Drips from a spinning tube rotor must be kept off the motor that rises through the deck below it. With the deck and shaft axis as datum, the motor's screw heads reach 8.4 mm up at 11.3 mm radius, a kerb 2.5 mm high stands on the deck out to 25.6 mm radius, and the rotor's neck turns 15 mm up, hollow inside 6.5 mm radius, on a 3.16 mm shaft that sways a little. Two 2.2 mm screws come up through the 2 mm deck at 21.5 mm either side of the axis and stand 4.5 mm proud of it. The part sees water, sample and ethanol but no load, and 20,000 a year are wanted.

A cone sheds liquid outward by itself, so the part is a shallow one: 68 mm across at the foot, covering the kerb, and 13 mm high, which leaves 2 mm under the rotor's neck. Inside it is 11 mm high and clears the screw heads by 2.6 mm.

The shaft hole is 7 mm, so a swaying shaft has about 1.9 mm all round. A collar 1.2 mm high rings the hole. It lies inside the radius at which the rotor's neck drips, so drops fall outside it. They land on the flat top, which is level out to about 14.6 mm radius, so a few can lie there until they are wiped off; the collar keeps them from the hole, and what more comes runs over the rim and down the cone.

Two bosses, about twice the screw's diameter, have 1.8 mm pilot holes 6 mm deep for the 4.5 mm of screw. No screw shows or leaks on top. Everything draws straight up or down, so ABS in a plain two-part injection mould does it.

The part in CadQuery (millimetres):

```python
"""Motor cover."""

import cadquery as cq

wall = 2
cover_r, cover_top_r, cover_h, cover_hole_r, cover_screw_r = 34, 15.5, 13, 3.5, 21.5
kerb_t = 1.3
collar_h = 1.2
cover_screws = [(cover_screw_r, 0), (-cover_screw_r, 0)]

room = (
    cq.Workplane("XZ")
    .polyline([(0, 0), (cover_r - 2.7, 0), (cover_top_r - 0.6, cover_h - wall), (0, cover_h - wall)])
    .close()
    .revolve(360, (0, 0, 0), (0, 1, 0))
    .edges(">Z")
    .fillet(1)
)
# screw bosses
boss = cq.Solid.makeCone(2.3, 2.5, cover_h)
bosses = cq.Workplane("XY").pushPoints(cover_screws).eachpoint(lambda loc: boss.moved(loc))
room = room.cut(bosses)

collar = [
    (cover_hole_r, cover_h + collar_h),
    (cover_hole_r + kerb_t - 0.2, cover_h + collar_h),
    (cover_hole_r + kerb_t, cover_h),
]
cover = (
    cq.Workplane("XZ")
    .polyline(collar + [(cover_top_r, cover_h), (cover_r, 0.6), (cover_r, 0), (cover_hole_r, 0)])
    .close()
    .revolve(360, (0, 0, 0), (0, 1, 0))
    .edges("%CIRCLE")
    .edges(cq.selectors.RadiusNthSelector(3))  # rim of the flat top
    .fillet(3)
)
screw_holes = cq.Workplane("XY").pushPoints(cover_screws).circle(0.9).extrude(6)

result = cover.cut(room).cut(screw_holes)
```
